- End fitting of a tubular pressure housing for 100 m (1.0 MPa outside); a removable cap screws onto it.
- Datum: the face toward the cap; inward is minus.
- Tube: 130 outside, its end at −24, bored to 121 for 26 deep with a lead-in.
- Cap: pilot 99.9 across and 3 long; six M3 screws on a 121 circle, at 15° and every 60° on. The cap's face is plain.
- Saddle outside, bore 130.5: M4 screws at −10.5 fix the housing. They come at 60° and 120°, at 0° and 180°, or at 90° and 270°, depending on where the flange is used.
- A round bulkhead, 99.4 across, slides in from the tube and must find its way by itself.
- Sea water. 60 a year, all alike.

Outside pressure pushes the flange into the tube with 1.0 × π/4 × 130² = 13 kN, so a 24 mm collar stops on the tube's end and no thread is needed. It is turned from thick 6061 tube, anodised, and powder coated on the collar's outside only, with the threads plugged: the spigot has just 0.08 mm of play across in the tube, and a coat of 0.06 mm would take 0.12 mm.

The 22 mm spigot has two grooves for 3 mm O-rings. They are 116 mm across, which gives 17 % squeeze in the 121 mm bore. A groove in the face, 1.55 mm deep, seals the plain cap with a 2 mm cord, inside the ring of screws.

The bore is 100 mm. Its inner end opens in a cone, 30° to the axis, to 117 mm, to lead the bulkhead in. Alone, it takes a bulkhead that is up to 8.8 mm off centre; one that lies in the tube's 121 mm land is 10.8 mm off, and would catch on the spigot's end by 2 mm. The spigot has no room for a wider cone. Nor will a bevel on the bulkhead do: it goes in face first and comes out through the other flange back first, and its 3 mm sheet has no room for over 2 mm at 45° on both edges. So a loose acetal ring, asked of the tube's designer, goes into each end of the tube ahead of the flange, to fill the 26 − 22 = 4 mm of land that the spigot leaves open. It is 120.8 mm outside and 3.8 mm long. It takes the bulkhead from the tube's own 120 mm bore, where it lies (120 − 99.4)/2 = 10.3 mm off at most, and narrows to 116.5 mm, inside the cone's mouth. At the spigot a 0.5 mm bevel opens it again to 117.5 mm, so that the bulkhead meets no step either way. The model below is the flange alone, and the tube doesn't have this ring yet: until it does, the bulkhead can still catch, and doesn't surely find its way by itself.

Six radial M4 threads cover all three positions, so one piece fits everywhere. They lie 15° from the nearest cap screws, and are blind, with over 3 mm left to the bore, so none of them can leak.

The part in FreeCAD (millimetres):

```python
"""Flange."""

import math
import FreeCAD as App
import Part
from FreeCAD import Vector

GROOVE_W = 2.7
TUBE_D = 130
TUBE_L = 296
TUBE_LAND = 121
COLLAR_L, FLANGE_BORE, FLANGE_SPIGOT = 24, 100, 22
FACE_Y = TUBE_L / 2 + COLLAR_L
TUBE_GROOVE_D = 116
TUBE_GROOVE_W = 3.4
TUBE_GROOVES = (4, 12)
FACE_GROOVE_R, FACE_GROOVE_DEPTH = 52, 1.55  # O-ring 104 x 2
CAP_SCREW_R = 60.5
CAP_SCREW_TURN = 15
SADDLE_Y = (-161.5, -119.5, 119.5, 161.5)
TOP_LOCKS, SIDE_LOCKS = (60, 120), (0, 180)  # angles of the saddle's screws; the third pair is SIDE_LOCKS turned by 90
FLANGE_CONE_D, FLANGE_CONE_ANGLE = 117, 30  # leads the bulkhead into each flange, from the loose ring in the tube's end
PITCH = {2: 0.4, 2.5: 0.45, 3: 0.5, 4: 0.7, 5: 0.8, 6: 1, 8: 1.25, 10: 1.5, 12: 1.75}
CORE = {2: 1.6, 2.5: 2.05, 3: 2.5, 4: 3.3, 5: 4.2, 6: 5, 8: 6.8, 10: 8.5, 12: 10.2}
DOWN = Vector(0, 0, -1)


def polar(radius, angle):
    return radius * math.cos(math.radians(angle)), radius * math.sin(math.radians(angle))


def turned(points):
    """The solid that a closed section through the (radius, z) points sweeps around the Z axis."""
    corners = [Vector(x, 0, z) for x, z in [*points, points[0]]]
    return Part.Face(Part.makePolygon(corners)).revolve(Vector(0, 0, 0), Vector(0, 0, 1), 360)


def tapped(at, along, size, depth):
    """The tool for a blind tapped hole: thread, core and drill point."""
    major, r = size / 2, CORE[size] / 2
    end = depth + 3 * PITCH[size]
    tool = turned([(0, 1), (major, 1), (major, -depth), (r, -depth), (r, -end), (0, -end - 0.6 * r)])
    tool.Placement = App.Placement(at, App.Rotation(Vector(0, 0, 1), along * -1))
    return tool


def radial(hole, radius, angle, z, *sizes):
    """A hole from a round face toward its axis."""
    return hole(Vector(*polar(radius, angle), z), Vector(*polar(-1, angle), 0), *sizes)


def ring(inner, outer, z0, z1):
    """A groove, sleeve or washer between two diameters."""
    return turned([(inner / 2, z0), (outer / 2, z0), (outer / 2, z1), (inner / 2, z1)])


FLANGE_L = COLLAR_L + FLANGE_SPIGOT
FLANGE_OUT = [(TUBE_LAND / 2 - 0.8, -FLANGE_L), (TUBE_LAND / 2 - 0.04, 2 - FLANGE_L), (TUBE_LAND / 2 - 0.04, -COLLAR_L), (TUBE_D / 2, -COLLAR_L), (TUBE_D / 2, 0)]
FLANGE_CONE = [(FLANGE_CONE_D / 2, -FLANGE_L), (FLANGE_BORE / 2, (FLANGE_CONE_D - FLANGE_BORE) / 2 / math.tan(math.radians(FLANGE_CONE_ANGLE)) - FLANGE_L)]
FLANGE_MOUTH = [(FLANGE_BORE / 2 + 1, 0), (FLANGE_BORE / 2, -1)]
FLANGE_GROOVES = [(TUBE_GROOVE_D, -COLLAR_L - z - TUBE_GROOVE_W, -COLLAR_L - z) for z in TUBE_GROOVES]
CAP_SCREWS = [polar(CAP_SCREW_R, CAP_SCREW_TURN + a) for a in range(0, 360, 60)]
flange_holes = ([tapped(Vector(x, y, 0), DOWN, 3, 9.5) for x, y in CAP_SCREWS]
                + [radial(tapped, TUBE_D / 2, a, SADDLE_Y[-1] - FACE_Y, 4, 8.5) for a in (*TOP_LOCKS, *SIDE_LOCKS, *[a + 90 for a in SIDE_LOCKS])])

part = turned([*FLANGE_OUT, *FLANGE_MOUTH, *FLANGE_CONE[::-1]])
for d, z0, z1 in FLANGE_GROOVES:
    part = part.cut(ring(d, TUBE_D, z0, z1))
part = part.cut(ring(2 * FACE_GROOVE_R, 2 * (FACE_GROOVE_R + GROOVE_W), -FACE_GROOVE_DEPTH, 0))
part = part.cut(flange_holes)

result = part
Part.show(result)
```
